The lid of a camping pot also carries the plunger of its coffee press. Heights are from the pot's base.

- The mouth has a 94 mm bore. Its rim is a round bead of 2.8 mm, centred 108.6 mm up at radius 48.4 mm.
- The lid must drop in easily, stay centred while pouring, and lift off.
- On one side a spout opens the wall out to radius 52.2 mm. It has to stay open with the lid on.
- A guide bush is riveted in at the centre. Its 6.8 mm neck passes through, and its 8.5 mm shoulder seats from below at 110 mm.
- When the press is pushed home, it lands on the bush with up to 30 N.
- The raised filter comes up to 86 mm.
- Steam must escape without lifting the lid.
- Flames reach the rim, and the drink touches the underside.
- Every gram is carried; 30,000 a year.

Light, fireproof and fit for food means titanium, 0.5 mm, drawn twice and then pierced.

A sunken ring does the centring. Its skirt is 93.4 mm across, so it has 0.6 mm of play in the bore, and its floor lies at 104.5 mm, far above the filter. The edge is curled into a closed 2.4 mm bead that rests on the rim's bead. It ends at radius 49.4 mm, short of the spout, and leaves a gap of 3.4 mm between the two beads there. That pours slowly, but the lid can stay on.

The middle is a shallow cone that rises 2 mm toward the bush, so a push on the press is carried partly along the sheet and not by bending alone. I estimate 66 MPa at 30 N. A flat of 5 mm radius at the top seats the bush, whose hole is 7 mm. Three 2 mm holes let out steam.

CAD program (OpenSCAD, mm):

```openscad
// Lid.

$fn = 96;

function polar(r, angle) = [r * cos(angle), r * sin(angle)];

POT_R = 47.5;
POT_H = 110;
SHEET = 0.5;
BORE_R = POT_R - SHEET;
BEAD_R = 1.4;
BEAD_Z = POT_H - BEAD_R;
LID_R = BORE_R - 0.3;  // skirt
LID_EDGE_R = 49.4;  // its closed bead lies on the rim's
LID_BEAD_R = 1.2;
LID_CURL = 260;
LID_BEAD_Z = BEAD_Z + sqrt(pow(BEAD_R + LID_BEAD_R, 2) - pow(LID_EDGE_R - LID_BEAD_R - BORE_R - BEAD_R, 2));
RING_Z = 104.5;  // floor of the sunken ring
LID_BEND_R = 1.2;
PANEL_R = 41;  // the panel is a shallow cone, which carries the knob when it lands
PANEL_Z = 110.5;
PANEL_FLAT_R = 5;
PANEL_SLOPE = 3.4;
VENT_D = 2;
VENT_AT = 31.5;
VENTS = 3;
VENT_STEP = 6.5;
VENT_Z = PANEL_Z - (VENT_AT - PANEL_FLAT_R) * tan(PANEL_SLOPE);
BUSH_NECK_D = 6.8;
STAKE_PLAY = 0.2;  // of a neck in its punched hole, before it is riveted
LID_HOLES = [
    for (k = [0 : VENTS - 1]) [[each polar(VENT_AT, VENT_STEP * (k - (VENTS - 1) / 2)), VENT_Z], VENT_D],
    [[0, 0, PANEL_Z], BUSH_NECK_D + STAKE_PLAY]
];
ARC_STEP = 12;  // degrees per facet of a bend
LID_FN = 144;  // facets around the lid

// Points of the face that lies depth to the right of the path.
function face(at, heading, steps, depth, i = 0) =
    i == len(steps) ? [at + polar(depth, heading - 90)]
    : is_list(steps[i]) ?
        let (
            radius = steps[i][0],
            angle = steps[i][1],
            side = angle > 0 ? 90 : -90,
            centre = at + polar(radius, heading + side),
            n = ceil(abs(angle) / ARC_STEP),
            end = heading + angle
        )
        concat(
            [for (k = [0 : n - 1])
                let (h = heading + angle * k / n)
                centre + polar(radius, h - side) + polar(depth, h - 90)],
            face(centre + polar(radius, end - side), end, steps, depth, i + 1)
        )
    : concat(
        [at + polar(depth, heading - 90)],
        face(at + polar(steps[i], heading), heading, steps, depth, i + 1)
    );

// Section of a formed sheet. Its left face leaves start along heading, by straights (length) and bends ([radius, degrees to the left]).
module band(start, heading, steps, thickness) {
    left = face(start, heading, steps, 0);
    right = face(start, heading, steps, thickness);

    // out along the left face, across the sheet and back along the right one
    polygon(concat(left, [for (i = [len(right) - 1 : -1 : 0]) right[i]]));
}

// Conical panel, sunken ring and skirt, up to the top of the bead; edge is what follows.
module lid_section(edge) {
    inner = LID_BEND_R;
    outer = LID_BEND_R + SHEET;
    skirt = LID_R - SHEET;
    shoulder = LID_EDGE_R - LID_BEAD_R - skirt;
    cone = (PANEL_R - outer - PANEL_FLAT_R) / cos(PANEL_SLOPE);
    band([0, PANEL_Z], 0, [
        PANEL_FLAT_R,
        [outer, -PANEL_SLOPE],
        cone,
        [outer, PANEL_SLOPE - 90],
        PANEL_Z - cone * sin(PANEL_SLOPE) - 2 * outer - RING_Z,
        [inner, 90],
        skirt - PANEL_R - 2 * inner,
        [inner, 90],
        LID_BEAD_Z + LID_BEAD_R - shoulder - RING_Z - outer,
        [shoulder, -90],
        each edge
    ], SHEET);
}

module lid() {
    difference() {
        rotate_extrude($fn = LID_FN)
            lid_section([[LID_BEAD_R, -LID_CURL]]);
        for (hole = LID_HOLES)
            translate(hole[0])
                cylinder(d = hole[1], h = 4 * SHEET, center = true);
    }
}

lid();
```
